Keep a corrugated hose on top of a swinging arm link. The hose is 62 mm across and carries a cold air line that must not be pinched. It has to slide and twist through your part as the arm folds. The link is a painted aluminium bar, 40 wide and 36 deep. The hose lies along its top face, and nothing may project under the bar, which swings over the cabinet. The flanks may be drilled. Expect tugs of some 50 N in any direction when people move the arm, and hands close by, so no sharp corners. Indoor lab, 300 a year.

A closed clamp would grip the hose; this one only has to fence it in. I bend a strip of 5052 sheet, 2 thick and 42 wide, into a loop with an inner radius of 37. Lying on the bar, the hose has 13 mm free above it and 2 mm to the slanting foot of the loop on either side; lifted by 7 mm, it has 6 mm all round. So it can slide and twist.

Below the loop the strip turns into two legs that lie flat on the bar's flanks, 40 apart. They end 4 mm above its underside, so nothing hangs below. Each leg has two 4.5 holes, 24 apart and 12 under the bar's top face, for M4 screws; two a side keep the loop from swivelling. The legs' ends are rounded to 14 for the sake of hands. The strip's cut edges are rounded to 0.5 all round the blank before it is bent: square from the laser, they would be sharp just where hands and the sliding hose touch them. The blank is laser-cut, the two small bends at the foot of the loop are folded on a press brake, and the loop is then rolled round a bar. 5052 takes the small bends, 3 inside, without cracking.

CAD program (FreeCAD, mm):

```python
"""Hose strap. A loop over the hose, whose legs lie on the sides of the lower link."""

import math
import FreeCAD as App
import Part
from FreeCAD import Vector

LOWER_W = 40
LOWER_H = 36
STRAP_W = 42
STRAP_T = 2
STRAP_R = 37
STRAP_RISE = 38
STRAP_END_R = 14
STRAP_EDGE_R = 0.5  # on the blank, before it is bent
STRAP_SCREWS = [(x, -12) for x in (-12, 12)]
CLEAR = {3: 3.4, 4: 4.5, 5: 5.5, 6: 6.6, 8: 9, 12: 13}
Y = Vector(0, 1, 0)


def polar(r, degrees):
    """A point in the YZ plane, its angle counted from +y towards +z."""
    return Vector(0, r * math.cos(math.radians(degrees)), r * math.sin(math.radians(degrees)))


def drill(shape, d, points, way, depth):
    return shape.cut([Part.makeCylinder(d / 2, depth, p, way) for p in points])


half, knee = LOWER_W / 2, 2
foot = 4 - LOWER_H
reach = math.hypot(half, STRAP_RISE - knee)
flare = math.degrees(math.asin(STRAP_R / reach) - math.atan2(half, STRAP_RISE - knee))

# Both skins of the strip bend about the same centres
hose = Vector(0, 0, STRAP_RISE)
bend_r = 3 + STRAP_T
bend = Vector(0, half + bend_r, knee - bend_r * math.tan(math.radians(flare / 2)))

skins = []  # each runs from the foot at +y over the hose to the foot at -y
for t in (0, STRAP_T):
    touch = hose + polar(STRAP_R + t, -flare)
    start, middle, end = [bend + polar(bend_r - t, 180 - a) for a in (0, flare / 2, flare)]
    leg = [
        Part.LineSegment(Vector(0, half + t, foot), start).toShape(),
        Part.Arc(start, middle, end).toShape(),
        Part.LineSegment(end, touch).toShape(),
    ]
    top = hose + polar(STRAP_R + t, 90)
    loop = Part.Arc(touch, top, Vector(0, -touch.y, touch.z)).toShape()
    skins.append(leg + [loop] + [e.mirror(Vector(0, 0, 0), Y) for e in reversed(leg)])
inner, outer = skins
right, left = [Part.LineSegment(Vector(0, side * half, foot),
                                Vector(0, side * (half + STRAP_T), foot)).toShape()
               for side in (1, -1)]

section = Part.Face(Part.Wire(inner + [left] + outer[::-1] + [right]))
section.translate(Vector(-STRAP_W / 2, 0, 0))
strap = section.extrude(Vector(STRAP_W, 0, 0))

corners = [e for e in strap.Edges
           if abs(e.CenterOfMass.z - foot) < 1e-3
           and abs(abs(e.CenterOfMass.x) - STRAP_W / 2) < 1e-3]
strap = strap.makeFillet(STRAP_END_R, corners)

ends = [e for e in strap.Edges
        if abs(e.CenterOfMass.z - foot) < 1e-3 and abs(e.CenterOfMass.x) < 1e-3]
strap = strap.makeFillet(STRAP_EDGE_R, ends)  # from the legs' ends it runs on round the whole strip, inside and out

strap = drill(strap, CLEAR[4], [Vector(x, -LOWER_W, z) for x, z in STRAP_SCREWS], Y, 2 * LOWER_W)

result = strap
Part.show(result)
```
